- Control panel and removable lid of a guided vehicle's nose.
- Datum: top face at the front edge, on the centre line; x across, y rearward, z up.
- Side walls: inner faces at x ±197. Front wall below: flat to x ±30, then swept back 11.5°.
- Deck's lip: front edge at y 300, underside at z 51, with rounded corners at the walls.
- Supports: a cross bar at y 71 to 91 with M4 threads at x ±106, y 81, and two rests from y 284 at x ±120.
- Beacon: 22 mm neck at y 37, M3 screws at x ±33. Stop button: 22 mm neck at y 129.
- Screen: cut-out 132 × 80 mm centred at y 230, 28 mm deep. Modules below it reach z −98, with leads above them; relays beside it, at x 114 to 160, reach z −40.
- Load: 250 N on the stop button.
- 200 a year, indoors.

This is a lid with instruments in it, so I fold it from one 2 mm S235 sheet and cut every opening by laser. It is 392 mm wide, 1 mm clear of each wall, and its front edge follows the swept wall below.

The front lies level as far as y 92, just behind the cross bar. From there the sheet rises 4.5°, which lifts the screen's middle by 11 mm and gives its back more room over the modules and their leads. A 33 mm riser at the rear tucks behind and under the deck's lip, so two M4 screws at the front are enough to hold the panel.

Beacon and stop button get standard 22.3 mm holes. The beacon's M3 threads have four turns in the sheet.

A 250 N push between bar and rests gives 7.6 N m. Spread over the net width that is 31 MPa; close to the button it will be higher, so I would test it.

CAD program (CadQuery, mm):

```python
"""Nose panel. Control panel; its riser tucks under the deck's lip.

The origin lies on the floor, 60 ahead of the brief's datum and 226 below it.
"""

from math import cos, radians, sin, tan
import cadquery as cq

CLEAR = {3: 3.4, 4: 4.5, 5: 5.5, 6: 6.6, 8: 9, 10: 11, 12: 13.5}
WIDTH = 400
DECK_Z = 280
SKIN = 3
THIN = 2
BEND = 4
SEAM = 1
EDGE_R = 0.4  # on sheets too long for the tumbler, the cut edges that a hand meets are brushed round; small holes are only deburred
HALF = WIDTH / 2
INNER = HALF - SKIN
ROOF_Z = DECK_Z - SKIN
FASCIA_Y, FASCIA_FLAT, FASCIA_ANGLE = 60, 30, 11.5
NOSE_Z, CREASE_Y, NOSE_SLOPE, RISER_Y, RISER_GAP = 226, 152, 4.5, 362, 1.5
NOSE_SCREW_X, NOSE_SCREW_Y = 106, 141
BEACON_Y, STOP_Y, PANEL_HOLE = 97, 189, 22.3  # IEC 60947-5-1 mounting hole
BEACON_SCREWS = 66
SCREEN_Y = 290
SCREEN_CUTOUT = (132, 80)
FRONT_Y = 370
SIGNS = (1, -1)


def facet_y(x):
    """Where the fascia's outer face lies at x."""
    return FASCIA_Y + max(abs(x) - FASCIA_FLAT, 0) * tan(radians(FASCIA_ANGLE))


def nose_z(y):
    """Height of the nose panel's top at y."""
    return NOSE_Z + max(y - CREASE_Y, 0) * tan(radians(NOSE_SLOPE))


def on_nose(y):
    """A workplane on the nose panel's centre line."""
    slope = radians(NOSE_SLOPE if y > CREASE_Y else 0)
    return cq.Workplane(cq.Plane((0, y, nose_z(y)), (1, 0, 0), (0, -sin(slope), cos(slope))))


half, top, back = INNER - SEAM, ROOF_Z - RISER_GAP, RISER_Y

# Corners of the bends, on the upper and the lower face of the sheet
crease = (CREASE_Y, NOSE_Z)
crease_below = (CREASE_Y + THIN * tan(radians(NOSE_SLOPE / 2)), NOSE_Z - THIN)
foot = (back, nose_z(back))
foot_below = (back + THIN, nose_z(back + THIN) - THIN / cos(radians(NOSE_SLOPE)))


def corners(a, b):
    """Selects the section's corners at a and b."""
    return cq.selectors.NearestToPointSelector((*a, 0)) + cq.selectors.NearestToPointSelector((*b, 0))


section = (
    cq.Sketch()
    .polygon([
        (FASCIA_Y, NOSE_Z - THIN),
        crease_below,
        foot_below,
        (back + THIN, top),
        (back, top),
        foot,
        crease,
        (FASCIA_Y, NOSE_Z),
        (FASCIA_Y, NOSE_Z - THIN),
    ])
    .vertices(corners(crease, foot))
    .fillet(BEND)
    .reset()
    .vertices(corners(crease_below, foot_below))
    .fillet(BEND + THIN)
    .reset()
)
plan = (
    cq.Workplane("XY")
    .polyline([
        (FASCIA_FLAT, FASCIA_Y),
        (half, facet_y(half)),
        (half, FRONT_Y),
        (-half, FRONT_Y),
        (-half, facet_y(half)),
        (-FASCIA_FLAT, FASCIA_Y),
    ])
    .close()
    .extrude(DECK_Z)
)
panel = (
    cq.Workplane("YZ")
    .placeSketch(section)
    .extrude(half, both=True)
    .edges("|Y and >Z")
    .fillet(BEND)
    .intersect(plan)
)

for y in (BEACON_Y, STOP_Y):
    panel = panel.cut(on_nose(y).circle(PANEL_HOLE / 2).extrude(2 * THIN, both=True))
window = cq.Sketch().rect(*SCREEN_CUTOUT).vertices().fillet(1).reset()
panel = panel.cut(on_nose(SCREEN_Y).placeSketch(window).extrude(2 * THIN, both=True))

# All edges but those across the sheet's thickness and the lines where bends begin
panel = panel.edges().filter(
    lambda e: e.geomType() != "LINE" or THIN + 0.1 < e.Length() < 2 * half - 0.1
).fillet(EDGE_R)

screw_holes = (
    cq.Workplane("XY", origin=(0, 0, NOSE_Z))
    .pushPoints([(s * BEACON_SCREWS / 2, BEACON_Y) for s in SIGNS])
    .circle(3 / 2)
    .extrude(2 * THIN, both=True)
    .pushPoints([(s * NOSE_SCREW_X, NOSE_SCREW_Y) for s in SIGNS])
    .circle(CLEAR[4] / 2)
    .extrude(2 * THIN, both=True)
)
panel = panel.cut(screw_holes)

result = panel
```
